The front caster of a 70 kg floor robot needs a seat below the chassis: its M10 stem stands at x −228, y 0 with the seating face at z 102, while the chassis underside is at z 174.2 with M5 threads at x −239 and −217, y ±67 (mm; x to the rear, z up from the floor). Hitting a 10 mm sill, the caster wheel, 80 across and trailing by 22, passes up 1,240 N through its axle, rearward and 49° above level. The same piece holds a drop sensor on each side at x −226, z 132, looking 32° ahead of straight down with M3 screws 28 apart, and two slotted rubber buffers for 5 mm plate, 30 tall, whose faces at x −291, z 135 stop the bumper. It works in spray; 2,000 a year.

The sill load twists the seat. Its lever about the seat is 59 mm, so the moment is 1,240 × 0.059 = 73 N m, and half goes to each side.

A hat of one folded strip, 42 wide and 4.76 thick, carries this: 36,600 / (0.31 × 42 × 4.76²) = 124 MPa in shear. S355 yields in shear near 205 MPa; S235 would leave only about a tenth in hand, before the upward part of the blow bends the seat as well. The bends have an inner radius of 7, about 1.5 thicknesses, so that the harder grade folds without cracking.

The flanges under the chassis are twisted harder than the seat. The load's lever about them is 103 mm, so each takes 1,240 × 0.103 / 2 = 64 N m, and 64,000 / (0.31 × 42 × 4.76²) = 217 MPa. That is 6% over the yield of S355, in which the bracket could take a set at the sill. So the steel is S460MC, which yields in shear near 265 MPa, leaves about a fifth in hand and still folds at this radius.

The legs stand 100 apart, which leaves room for the stem's nut. They are flat and upright, so the drop sensors screw straight to their outer faces. From each leg an arm, 30 tall, runs forward to x −281 in the same plane and carries a buffer on its end. A blow from the bumper therefore runs along the plate. Powder coat keeps out the wet.

The model, in FreeCAD:

```python
"""Caster bracket; the solid's x runs from the stem's axis, the constants' x is the brief's, and z runs from the floor. Its legs carry the cliff sensors, and on two arms the buffers that stop the bumper."""

import math
import FreeCAD as App
import Part
from FreeCAD import Vector

SIDES = (-1, 1)                                    # left, right
THICK = 4.76                                       # of S460MC: a sill twists the flanges to 217 MPa in shear, too much for S355
FLOOR_Z = 179
CHASSIS_Z = FLOOR_Z - THICK
SENSOR_EAR = 14
CLIFF_X, CLIFF_Z, CLIFF_TILT = -226, 132, 32       # the sensors look out under the bumper, at the floor 102 ahead of the caster
BUFFER_X, BUFFER_Z, BUFFER_H, BUFFER_T = -291, 135, 30, 10  # the bumper meets them after 3 of its 5 mm
CASTER_X = -228
CASTER_Z = 102
CASTER_LEG = 50
CASTER_SCREWS = [(CASTER_X + side * 11, 67) for side in SIDES]
CASTER_BEND = 7                                    # inner radius of its bracket


def polar(r, degrees):
    return r * math.cos(math.radians(degrees)), r * math.sin(math.radians(degrees))


def mirrored(points):
    """Each point on the left and on the right."""
    return [(p[0], side * p[1], *p[2:]) for p in points for side in SIDES]


def bend_edges(shape, corners):
    """The edges along x at the (y, z) corners, on the left and on the right."""
    found = []
    for e in shape.Edges:
        c = e.CenterOfMass
        if any(Vector(c.x, abs(c.y), c.z).distanceToPoint(Vector(0, y, z)) < 0.01 for y, z in corners):
            found.append(e)
    return found


seat, leg, tip = CASTER_Z + THICK, CASTER_LEG, BUFFER_X + BUFFER_T - CASTER_X
outside, under = leg + THICK, CHASSIS_Z - THICK

# Folded sheet
half = [(outside, CASTER_Z), (outside, under), (77, under), (77, CHASSIS_Z), (leg, CHASSIS_Z), (leg, seat)]
outline = half + [(-y, z) for y, z in reversed(half)]
profile = Part.makePolygon([Vector(-21, y, z) for y, z in outline + outline[:1]])
bracket = Part.Face(profile).extrude(Vector(42, 0, 0))
bracket = bracket.makeFillet(CASTER_BEND, bend_edges(bracket, [(outside, under), (leg, seat)]))
bracket = bracket.makeFillet(CASTER_BEND + THICK, bend_edges(bracket, [(leg, CHASSIS_Z), (outside, CASTER_Z)]))

# Buffer arms
arms = [Part.makeBox(-tip, THICK, BUFFER_H, Vector(tip, side * (leg + THICK / 2) - THICK / 2, BUFFER_Z - BUFFER_H / 2)) for side in SIDES]
bracket = bracket.multiFuse(arms).removeSplitter()

# Holes for the stem, the screws and the cliff sensors
holes = [Part.makeCylinder(10.3 / 2, 200, Vector(0, 0, 0))]
for x, y in mirrored(CASTER_SCREWS):
    holes.append(Part.makeCylinder(5.5 / 2, 200, Vector(x - CASTER_X, y, 0)))
ear_x, ear_z = polar(SENSOR_EAR, CLIFF_TILT)
for side in SIDES:
    at = Vector(CLIFF_X - CASTER_X - side * ear_x, -100, CLIFF_Z + side * ear_z)
    holes.append(Part.makeCylinder(3 / 2, 200, at, Vector(0, 1, 0)))

result = bracket.cut(holes)
Part.show(result)
```
